- Job: carries one free rear wheel of a small indoor robot under its base plate.
- Datum: the point on the plate's underside, at its side edge, straight above the axle.
- Base plate: 3 mm aluminium. It has two 4.5 mm holes 28.3 mm inboard, 13 and 36 mm ahead of the axle, and two 3 mm jig-drilled holes 15.3 mm inboard, 8 and 38 mm ahead.
- Axle: 47 mm below the datum. An M8 screw clamps a sleeve, 18 mm across and 8.2 mm in bore, with its end face in the plane of the plate's edge.
- Wheel: 127 mm across, 32 mm wide, its middle 29.7 mm outboard.
- Load: 22 N standing, and an 80 mm drop of the 8.8 kg robot.
- The wheel must run straight without adjustment.
- 100 a year.

The wheel stands outboard, so its load bends the leg sideways: 22 N x 32 mm is 0.7 N m. Just above the sleeve, where the leg is about 26 mm wide, 4 mm of steel sees 10 MPa. I keep that large margin below S355's 355 MPa for the drop, which still has to be tested.

The leg is laser-cut and bent once, with a 7.5 mm inner radius. At its front it ends only 12.5 mm below the plate, too short to span a press brake's die 32 mm wide or more. So the laser must leave the waste below that edge on small bridges, to be cut off after bending. Its foot is 40 mm wide and lies ahead of the axle, where the plate's holes are, so the leg trails back to a rounded end of 12 mm radius. That end supports the sleeve's whole face.

M4 screws in 4.5 mm holes could let the wheel toe by more than 2°. Two 3 mm pins, 30 mm apart, set the angle instead. The foot's holes are drilled after bending, in a jig that locates on the leg's face, so the bend's tolerance doesn't reach the wheel's toe. An error in the bend's angle still leans the wheel: 1° moves its tread 2 mm sideways at the floor, but leaves its heading alone.

CAD program (CadQuery, mm):

```python
"""Right axle leg."""

import cadquery as cq

INCH = 25.4
CLEAR = {3: 3.4, 4: 4.5, 5: 5.5, 6: 6.6, 8: 9}  # ISO 273 clearance holes
PIN_D = 3
EDGE_R = 2
BASE_Z = 110.5
REAR_Y = 137
TAIL_W = 9 * INCH
REAR_D = 5 * INCH
LEG_T, LEG_BEND, LEG_FRONT_Y, LEG_BACK_Y = 4, 7.5, 94, 134  # the edges run straight through the bend
LEG_FOOT, LEG_END_R, LEG_KNEE_R = 36, 12, (10, 30)
LEG_KNEES = [(119, 87), (149, 86)]  # where the front and the back edge turn down to the axle
LEG_SCREW_X, LEG_SCREW_Y, LEG_DROP = 86, (101, 124), BASE_Z - REAR_D / 2
LEG_PIN_X = 99
LEG_PIN_Y = (99, 129)
SLEEVE_BORE = 8.2

LEG_HOLES = [(TAIL_W / 2 - LEG_SCREW_X, y - REAR_Y) for y in LEG_SCREW_Y]
LEG_PIN_HOLES = [(TAIL_W / 2 - LEG_PIN_X, y - REAR_Y) for y in LEG_PIN_Y]


def make_left_axle_leg():
    """The origin lies over the axle, and the heel on the Y axis ahead of it; the leg trails down and back from the foot."""
    front, back, zone = LEG_FRONT_Y - REAR_Y, LEG_BACK_Y - REAR_Y, LEG_T + LEG_BEND
    knees = [(y - REAR_Y, z - BASE_Z) for y, z in LEG_KNEES]
    foot = (
        cq.Workplane("XZ", origin=(0, front, 0))
        .moveTo(LEG_FOOT, 0)
        .lineTo(zone, 0)
        .tangentArcPoint((0, -zone), relative=False)
        .lineTo(0, -zone - 1)
        .lineTo(LEG_T, -zone - 1)
        .lineTo(LEG_T, -zone)
        .tangentArcPoint((zone, -LEG_T), relative=False)
        .lineTo(LEG_FOOT, -LEG_T)
        .close()
        .extrude(front - back)
        .faces(">X")
        .edges("|Z")
        .fillet(EDGE_R)
    )
    side = (
        cq.Workplane("YZ")
        .polyline([
            (front, -zone - 1), knees[0], (-LEG_END_R, -LEG_DROP),
            (LEG_END_R, -LEG_DROP), knees[1], (back, -zone - 1),
        ])
        .close()
        .extrude(LEG_T)
    )
    for knee, radius in zip(knees, LEG_KNEE_R):
        side = side.edges(cq.selectors.NearestToPointSelector((LEG_T / 2, *knee))).fillet(radius)
    axle = cq.Workplane("YZ", origin=(0, 0, -LEG_DROP))
    side = side.union(axle.circle(LEG_END_R).extrude(LEG_T))
    bore = cq.Workplane("YZ", origin=(0, 0, -LEG_DROP)).circle(SLEEVE_BORE / 2).extrude(LEG_T)
    leg = foot.union(side.cut(bore))
    for d, places in ((CLEAR[4], LEG_HOLES), (PIN_D, LEG_PIN_HOLES)):
        leg = leg.copyWorkplane(cq.Workplane("XY")).pushPoints(places).hole(d)
    return leg


result = make_left_axle_leg().mirror("YZ")
```
